Short links join a row of shut-off valves to the manifolds of a hydraulic valve station. One link is wanted here.

- Both ends enter cutting-ring fittings for 3/4 in (19.05 mm) pipe. The stops inside the two fittings are 259 mm apart and in line.
- Oil at 7 MPa. With the valves locked and the oil warming, relief valves hold it below 9 MPa.
- Flow up to 24 L/min, both ways; keep it below 3 m/s.
- The oil goes straight to servo valves, so no rust or scale may form inside.
- The outside stays bare, in a hall with cooling water nearby.
- 60 a year.

A straight pipe sawn square is enough, as the fittings bring the seals and the threads. It is 259 mm long, so that it reaches both stops.

Wall and material are left to choose. Seamless 316 stainless neither rusts nor needs paint, and sheds no scale into the servo valves. A wall of 2.1 mm leaves a 14.85 mm bore. At 24 L/min the oil runs at 400,000 / 173 = 2,300 mm/s, inside the limit. Hoop stress at 9 MPa is 9 × 7.4 / 2.1 = 32 MPa, so pressure alone would allow a much thinner pipe; the extra wall backs up the cutting ring where it bites. Both ends are deburred, since a chip would end up in a servo valve.

The model, in CadQuery:

```python
"""Stub pipe."""

import cadquery as cq

PIPE_D, PIPE_WALL = 19.05, 2.1
STATION_VALVE_Y = 10100
VALVE_STOP = 37
STATION_Y = 10300
MANIFOLD_Y = 110
STUD_UNION_STOP = 14
STUB_PIPE_L = STATION_Y + MANIFOLD_Y - STUD_UNION_STOP - STATION_VALVE_Y - VALVE_STOP
d = PIPE_D
wall = PIPE_WALL
length = STUB_PIPE_L

result = cq.Workplane("XY").circle(d / 2).circle(d / 2 - wall).extrude(length)
```
